Design the left side beam of a spraying drone, 20,000 a year. It joins the front and rear cross frames, whose joint centres lie 515 mm apart along it, and leads looms of 11 and 6 mm from one frame's middle to the other's. The frames, arm clips, bracket and cradle screw to its outer face. A slit rubber bung is pressed into each end of the hollow round the looms, and four cable-tie mounts are glued on, one on top and three underneath. Each frame uses four M5 screws on a 20 mm square and two 6 mm pins, 14 mm above and below centre. Measured from the front joint, M4 pairs for arm clips are centred at 134 and 370 mm, 20 mm apart and about 21 degrees off square to the beam. A load-cell bracket has four M4 on an 18 mm square at 195 mm, turned 16.4 degrees, and the battery cradle has single M4 at 407.5 and 470 mm. At full power a rotor lifts 287 N, 425 mm ahead of the front joint. It is hosed down daily.

All the threads are on one face, which suggests an extrusion with one thick wall: 7 mm outside for M5 and M4 threads, 2.5 mm elsewhere. The section is 27 x 40 mm, and its 17.5 x 35 mm hollow takes both looms. 6063-T6 extrudes well and anodises against the spray.

The beam is sawn 553 mm long, 19 mm past each joint centre. A 45-degree mitre at each end opens the hollow toward the frame's middle, so the looms enter without a side window.

The rotor brings 287 x 0.425 = 122 N m to the front joint. On pins 28 mm apart that is 4.4 kN each. The weakest section is at those pins, where the mitre has removed the inner wall: a modulus of about 2,100 mm3 gives 58 MPa, well below yield.

Drilling and tapping all come from the outer side.

The model, in build123d:

```python
"""Left beam."""

import math
from build123d import *

DRAFT = 1.0
WALL = 2.5
BOTH = (1, -1)
FRONT_ARM = dict(face=(211, -357, 472), heading=-33, rise=-6, roll=2, twist=0, fold=120)
REAR_ARM = dict(face=(210, 337, 342), heading=37, rise=8, roll=0, twist=-4, fold=123)
ARM_LENGTH = 575  # joint face to motor axis
FRONT_SLEEVE_AT, REAR_SLEEVE_AT = 132, 146
PIVOT = (-46, 26)
ROOT_FLANGE = 6.5
CAM_R = 9
CAM_THROW = 3
CAM_PAST = 13
CAM_CENTRE = (-CAM_THROW * math.cos(math.radians(CAM_PAST)), -CAM_THROW * math.sin(math.radians(CAM_PAST)))
CAM_SEAT_T = 2.5
LEVER_AT = ROOT_FLANGE + CAM_SEAT_T + CAM_R - CAM_CENTRE[0]
LEVER_FOOT = (52, 64)
CATCH_AT = LEVER_AT + sum(LEVER_FOOT) / 2
FRAME_FRONT_AT = (0, -347, 478)
FRAME_DEPTH = 107
BEAM_OUTER, BEAM_WIDTH, BEAM_HEIGHT, BEAM_THICK_WALL = 163, 27, 40, 7
BEAM_SPAN, BEAM_DROP, BEAM_END = 515, 145, 19
BEAM_SLOPE = math.degrees(math.asin(BEAM_DROP / BEAM_SPAN))
BEAM_SCREWS = [(s, t) for s in (-10, 10) for t in (-10, 10)]
BEAM_PINS, BEAM_PIN = [(0, 14), (0, -14)], (6, 12)  # they carry the rotors' lift into the beams
CLIP_SCREW = 10
WEDGE = 4  # the motor leans outward on its tube
MOUNT = (33, 31, 32)  # half length, half width, height of one half
ESC_AT, ESC_HEIGHT = 378, 40
TANK_AT = (0, -100, 215)
TANK_PROFILE = [(68, 0), (127, 52), (127, 305), (159, 305), (172, 336), (152, 396)]
CELL, CELL_SCREWS, CELL_PIN_HOLES = (80, 12.7), (5, 20), (75, 60)  # sealed bar load cell of the TAL220 pattern: two M5, two M4
TANK_PIN = (11, 22)
REAR_CELL_Y = -84
BRACKET_SCREW = 9
CRADLE_AT = 162
CRADLE_SCREW = 30


def point(frame, *xyz):
    """A point of a frame, in the coordinates in which that frame stands."""
    return (frame * Pos(*xyz)).position


def way(frame, *xyz):
    return point(frame, *xyz) - frame.position


def slope(degrees):
    return math.tan(math.radians(degrees))


FLIP = Rot(180, 0, 0)
FRONT = Pos(*FRAME_FRONT_AT)
BEAM = FRONT * Pos(0, FRAME_DEPTH - BEAM_END, 0) * Rot(-BEAM_SLOPE, 0, 0)


class Arm:
    """One corner. hand: 1 where the rotor turns anticlockwise from above; hub and folds: how its propeller stands."""

    def __init__(self, name, side, hand, hub, folds, face, heading, rise, roll, twist, fold):
        self.name, self.side, self.hand, self.folds, self.fold = name, side, hand, folds, fold
        self.front = heading < 0
        self.sleeve = FRONT_SLEEVE_AT if self.front else REAR_SLEEVE_AT
        bearing = 90 - side * (90 - heading)
        self.tube = Pos(side * face[0], *face[1:]) * Rot(0, 0, bearing) * Rot(0, -rise, 0) * Rot(side * roll, 0, 0)
        self.fold_side = side if self.front else -side
        self.hinge = self.tube if self.fold_side > 0 else self.tube * FLIP
        self.pivot = self.tube * Pos(PIVOT[0], self.fold_side * PIVOT[1])
        self.catch = self.hinge * Pos(CATCH_AT, 0) * Rot(90, 0, 0)
        self.esc = self.tube * Pos(ESC_AT, 0, ESC_HEIGHT)
        self.tip = self.tube * Pos(ARM_LENGTH, 0, 0) * Rot(side * twist, 0, 0) * Rot(0, WEDGE, 0)
        self.motor = self.tip * Pos(0, 0, MOUNT[2])
        self.rotor = self.motor * Rot(0, 0, hub - bearing)
        folded = self.hinge * Pos(*PIVOT) * Rot(0, 0, fold)
        self.stowed, self.stowed_along = point(folded, self.sleeve - PIVOT[0], -PIVOT[1], 0), way(folded, 1, 0, 0)


ARMS = [Arm("front right", 1, 1, 66, (80, -100), **FRONT_ARM), Arm("front left", -1, -1, -41, (74, -89), **FRONT_ARM),
        Arm("rear right", 1, -1, 142, (82, -95), **REAR_ARM), Arm("rear left", -1, 1, 32, (-80, 100), **REAR_ARM)]


def beam_z(y):
    """Height of the side beams' middle line."""
    return BEAM.position.Z - (y - BEAM.position.Y) * slope(BEAM_SLOPE)


def clip_place(arm):
    """Where an arm's clip stands on the beam: z outward, y square to the folded arm and toward it."""
    across = Vector(0, -arm.stowed_along.Z, arm.stowed_along.Y).normalized()
    rise = (arm.stowed.Z - beam_z(arm.stowed.Y)) / (across.Z + across.Y * slope(BEAM_SLOPE))
    foot, out = Vector(arm.side * BEAM_OUTER, arm.stowed.Y, arm.stowed.Z) - across * rise, Vector(arm.side, 0, 0)
    return Plane(foot, x_dir=across.cross(out), z_dir=out).location


TANK_LEDGE = TANK_AT[2] + TANK_PROFILE[2][1] + (REAR_CELL_Y + CELL_PIN_HOLES[0] - TANK_AT[1]) * slope(DRAFT)
BRACKET_AT = (BEAM_OUTER, REAR_CELL_Y + sum(CELL_SCREWS) / 2, TANK_LEDGE - WALL - TANK_PIN[1] - CELL[1] - 3 * slope(DRAFT))


def hole(at, along, d, depth, **more):
    """A drilled hole; tap: the depth of its thread, ream: finished with a reamer."""
    return dict(at=Vector(at), along=Vector(along), d=d, depth=depth, **more)


def moved(frame, holes):
    return [dict(h, at=point(frame, *h["at"]), along=way(frame, *h["along"])) for h in holes]


def beam_seats(side):
    """Where the arm clips, the bracket and the cradle are screwed to a beam's outer face."""
    spot = lambda y: Vector(side * BEAM_OUTER, y, beam_z(y))
    upper, lower = ([point(clip_place(arm), 0, k * CLIP_SCREW, 0) for k in BOTH] for arm in ARMS if arm.side == side)
    return dict(upper=upper, lower=lower, cradle=[spot(CRADLE_AT + k * CRADLE_SCREW) for k in BOTH],
                bracket=[spot(BRACKET_AT[1]) + Vector(0, j, k) * BRACKET_SCREW for j in BOTH for k in BOTH])


def beam_holes(side):
    ends = [hole((side * BEAM_OUTER, end + s, t), (-side, 0, 0), 5, 10, tap=9) for end in (0, BEAM_SPAN) for s, t in BEAM_SCREWS]
    ends += [hole((side * BEAM_OUTER, end + s, t), (-side, 0, 0), BEAM_PIN[0], BEAM_THICK_WALL + 0.5) for end in (0, BEAM_SPAN) for s, t in BEAM_PINS]
    rest = moved(BEAM.inverse(), [hole(at, (-side, 0, 0), 4, 10, tap=9) for spots in beam_seats(side).values() for at in spots])
    return moved(Pos(-side * (BEAM_OUTER - BEAM_WIDTH / 2), 0, 0), ends + rest)


def rect(x0, x1, y0, y1, r=0):
    with BuildSketch() as sketch:
        with Locations(((x0 + x1) / 2, (y0 + y1) / 2)):
            RectangleRounded(abs(x1 - x0), abs(y1 - y0), r) if r else Rectangle(abs(x1 - x0), abs(y1 - y0))
    return sketch.sketch


def outline(corners, r=0):
    """A polygon with its corners rounded by r, or by a corner's own third number."""
    with BuildSketch() as sketch:
        Polygon(*[c[:2] for c in corners], align=None)
        for corner in corners:
            if radius := corner[2] if len(corner) > 2 else r:
                fillet(sketch.vertices().sort_by_distance((*corner[:2], 0))[0], radius)
    return sketch.sketch


def prism(sketch, z0, z1, draft=0, at=Plane.XY):
    """A sketch extruded from z0 to z1 of a plane, narrowing by draft on the way."""
    solid = Solid.extrude(sketch.face(), (0, 0, z1 - z0))
    if draft:
        solid = solid.draft(solid.faces().sort_by(Axis.Z)[1:-1], Plane((0, 0, 0), z_dir=(0, 0, z1 - z0)), draft)
    return (at.location if isinstance(at, Plane) else at) * Pos(0, 0, z0) * solid


def pad(sketch, z0, z1, draft=0, at=Plane.XY, mode=Mode.ADD):
    add(prism(sketch, z0, z1, draft, at), mode=mode)


def pocket(sketch, z0, z1, draft=0, at=Plane.XY):
    pad(sketch, z0, z1, draft, at, Mode.SUBTRACT)


def drill(holes):
    add([Solid.make_cylinder(h["d"] / 2, h["depth"], Plane(h["at"], z_dir=h["along"])) for h in holes], mode=Mode.SUBTRACT)


def beam_duct(side):
    """The hollow of a beam in x and z: its outer wall is thick, for threads."""
    return -side * (BEAM_WIDTH / 2 - WALL), side * (BEAM_WIDTH / 2 - BEAM_THICK_WALL), WALL - BEAM_HEIGHT / 2, BEAM_HEIGHT / 2 - WALL


side = -1

half = BEAM_WIDTH / 2
with BuildPart() as beam:
    pad(rect(-half, half, -BEAM_HEIGHT / 2, BEAM_HEIGHT / 2, 2), BEAM_END, -BEAM_SPAN - BEAM_END, at=Plane.XZ)
    pocket(rect(*beam_duct(side), 2), BEAM_END, -BEAM_SPAN - BEAM_END, at=Plane.XZ)
    for end, out in ((-BEAM_END, -1), (BEAM_SPAN + BEAM_END, 1)):  # mitres open the duct toward the middle
        pocket(outline([(side * half, end), (-side * half, end), (-side * half, end - out * BEAM_WIDTH)]), -BEAM_HEIGHT, BEAM_HEIGHT)
    drill(beam_holes(side))

result = beam.part
```
